Cables rise through a robot's turning axis in a steel tube. The tube's collar rests on a machined deck, and this part holds it down.

- Datum: the tube's axis, with the deck at z = 0.
- The collar is 106 mm across and 6 mm thick, with a 0.5 mm chamfer on its upper edge. The tube's bore is 76.2 mm.
- A rubber cable grommet sits in the tube's mouth. Its rim, 86.2 mm across, lies on the collar's top face and must stay free.
- The deck has four M6 tapped holes on a 116 mm circle, the first at 108 degrees from the x axis. Each screw pulls with up to 9 kN.
- The machined deck is just under 150 mm across.
- The collar must stay flat on the deck, since it closes an O-ring beneath it.
- 500 a year.

A flat ring does the job, so the tube needs no welded or drilled flange. I cut it from S235 plate by laser.

The 90 mm bore clears the grommet's rim by 1.9 mm all round and still covers 8 mm of the collar's edge. The outside is 144 mm, which leaves 10.7 mm of metal beyond the screw holes. Those are 6.6 mm and just miss the collar.

The screws pull outside the collar, over a 6 mm gap, so they try to dish the ring over the collar's edge. Their lever is 5.5 mm, and the ring's section carries 4 x 9,000 x 5.5 / 2 pi = 31,500 Nmm. At 9.53 mm thick, less one hole, that gives about 102 MPa, below the steel's 235. A 6 mm ring would see some 257 MPa and yield.

CAD program (OpenSCAD, mm):

```openscad
// Tube flange.
// It clamps the tube's collar to the deck. Here z = 0 is the ring's underside,
// on the collar's top face, 6 mm above the deck.

$fn = 192;

CLEAR = 6.6; // M6
J1_MOTOR_ANGLE = 63;
TUBE_D = 88;
TUBE_FLANGE_D = 144;
TUBE_FLANGE_T = 9.53;
TUBE_SCREWS = 4;
TUBE_SCREWS_D = 116;

module tube_flange() {
    linear_extrude(TUBE_FLANGE_T)
        difference() {
            circle(d = TUBE_FLANGE_D);
            circle(d = TUBE_D + 2);
            for (k = [0 : TUBE_SCREWS - 1])
                rotate(J1_MOTOR_ANGLE + 45 + k * 360 / TUBE_SCREWS)
                    translate([TUBE_SCREWS_D / 2, 0])
                        circle(d = CLEAR);
        }
}

tube_flange();
```
